Design the arm that carries one motor of a quadcopter. Measure from the frame's centre, outward along the arm.

The motor is at 387.5 mm: four M4 on a 30 mm circle or four M3 on a 19 mm circle, both at 45 degrees to the arm, plus a 9 mm shaft clip. Two plates clamp the root with M4 screws at 30 and 62 mm. The plate above ends at 72 mm. Four identical arms meet at the centre, 90 degrees apart. A fixed screw head, 5.5 mm across, sits on the centre line at 21.6 mm, and an M4 screw may stand on either seam at 24 mm. A battery tray bolts on with M3 at 166.2 and 190.2 mm.

Thrust is 45 N upward; the motor may rise 8 mm. Stay under 140 g. It gets wet. With its own four screws out, the arm must slide straight outward. We need 1,600 a year.

Stiffness and mass decide this part. I rout it from 10 mm carbon-epoxy sheet with fibres along its length. A 17 mm shank gives 45 × 315.5³ / (3 × 55,000 × 1,417) = 6 mm of rise. The volume is about 79.5 cm³, so it weighs some 123 g at 1.55 g/cm³; aluminium would weigh 215 g.

The bending moment grows toward the hub, so the width steps up to 19 mm and then 24 mm. At the 62 mm hole the net stress is at most 45 × 325.5 / 298 = 49 MPa.

The root is mitred at 45 degrees each side to meet its neighbours. A 5.8 mm fork opens toward the centre and fits round the fixed head with 0.15 mm a side, so it locates the arm yet lets it slide out. Half-round notches on both mitres clear the seam screw, and one shape serves all four places.

The motor pad widens to about 29 mm, which leaves about 1.8 mm outside the M4 holes. A 10 mm hole clears the shaft clip.

CAD program (CadQuery, mm):

```python
"""Arm."""

import math
import cadquery as cq

ARM_T = 10
EDGE_BREAK = 0.3
M2 = 2
M3 = 3
M3_CLEAR = 3.2
M4_CLEAR = 4.2
CAP_HEADS = {M2: (3.8, 2, 1.5), M3: (5.5, 3, 2.5)}  # ISO 4762: across, high, key
MOTOR_DIAGONAL = 775
MOTOR_R = MOTOR_DIAGONAL / 2
MOTOR_M4_CIRCLE, MOTOR_M3_CIRCLE, MOTOR_RELIEF = 30, 19, 10  # motor seat: 4 x M4 on 30 mm, 4 x M3 on 19 mm
ROOT_SCREW_R = (30, 62)
ROOT_W, INNER_W, SHANK_W = 24, 19, 17
MOTOR_PAD_W = 29.5
ROOT_MITRE_L, ROOT_PLAY, ROOT_NOTCH_D = 29, 0.1, 6  # the four mitred roots close into a square
ROOT_FORK_W = CAP_HEADS[M3][0] + 0.3  # the stack screw's head pilots the root
MITRE_END = ROOT_MITRE_L * math.cos(math.radians(45))
ARM_SIDE = [
    (MITRE_END + ROOT_PLAY, MITRE_END, 1), (2 * MITRE_END - ROOT_W / 2, ROOT_W / 2, 5),
    (50, ROOT_W / 2, 100), (82, INNER_W / 2, 100), (130, INNER_W / 2, 100), (150, SHANK_W / 2, 100),
    (MOTOR_R - 38, SHANK_W / 2, 120), (MOTOR_R - 12, MOTOR_PAD_W / 2, 30),
    (MOTOR_R, MOTOR_PAD_W / 2 - 0.8, 60), (MOTOR_R + 13, MOTOR_PAD_W / 2, 15),
]
ARM_POINT = (MOTOR_R + 42.5, 0, 2.5)
STACK_SQUARE = 30.5
SEAM_SCREW_X = 24
TRAY_Y = 126
TRAY_SCREW_SPREAD = 17
TRAY_SCREWS = [(TRAY_Y + y, y) for y in (-TRAY_SCREW_SPREAD / 2, TRAY_SCREW_SPREAD / 2)]


def polar(radius, angle):
    return radius * math.cos(math.radians(angle)), radius * math.sin(math.radians(angle))


def square(side):
    return [(i * side / 2, j * side / 2) for i in (-1, 1) for j in (-1, 1)]


def both_sides(corners):
    """Corners on the +y side, followed by their mirror images."""
    return [*corners, *((x, -y, r) for x, y, r in reversed(corners) if y)]


def rounded(corners):
    """A face through the corners (x, y, radius)."""
    points = [cq.Vector(x, y, 0) for x, y, _ in corners]
    sketch = cq.Sketch().face(cq.Wire.makePolygon(points, close=True))
    for x, y, radius in corners:
        if radius:
            sketch = sketch.vertices(cq.selectors.NearestToPointSelector((x, y, 0))).fillet(radius).reset()
    return sketch


STACK_HOLES = square(STACK_SQUARE)
ARM_TRAY_HOLES = [(math.hypot(x, x), 0) for x, _ in TRAY_SCREWS]

# The root is forked round the stack screw's head: with its own four screws out, the arm slides in and out of the hub
stack_r = math.hypot(*STACK_HOLES[0])
fork = [(stack_r, ROOT_FORK_W / 2, 0), (ROOT_FORK_W / 2 + ROOT_PLAY, ROOT_FORK_W / 2, 1)]
outline = rounded(both_sides([*fork, *ARM_SIDE, ARM_POINT]))
arm = (
    cq.Workplane("XY")
    .placeSketch(outline)
    .extrude(ARM_T)
    .faces(">Z")
    .workplane(origin=(0, 0, ARM_T))
    .pushPoints([polar(SEAM_SCREW_X, 45), polar(SEAM_SCREW_X, -45)])
    .hole(ROOT_NOTCH_D)
    .pushPoints([(stack_r, 0)])
    .hole(ROOT_FORK_W)
    .pushPoints([(r, 0) for r in ROOT_SCREW_R])
    .hole(M4_CLEAR)
    .pushPoints(ARM_TRAY_HOLES)
    .hole(M3_CLEAR)
    .center(MOTOR_R, 0)
    .hole(MOTOR_RELIEF)
    .polarArray(MOTOR_M4_CIRCLE / 2, 45, 360, 4)
    .hole(M4_CLEAR)
    .polarArray(MOTOR_M3_CIRCLE / 2, 45, 360, 4)
    .hole(M3_CLEAR)
    .faces("|Z")
    .edges()
    .chamfer(EDGE_BREAK)
)

result = arm
```
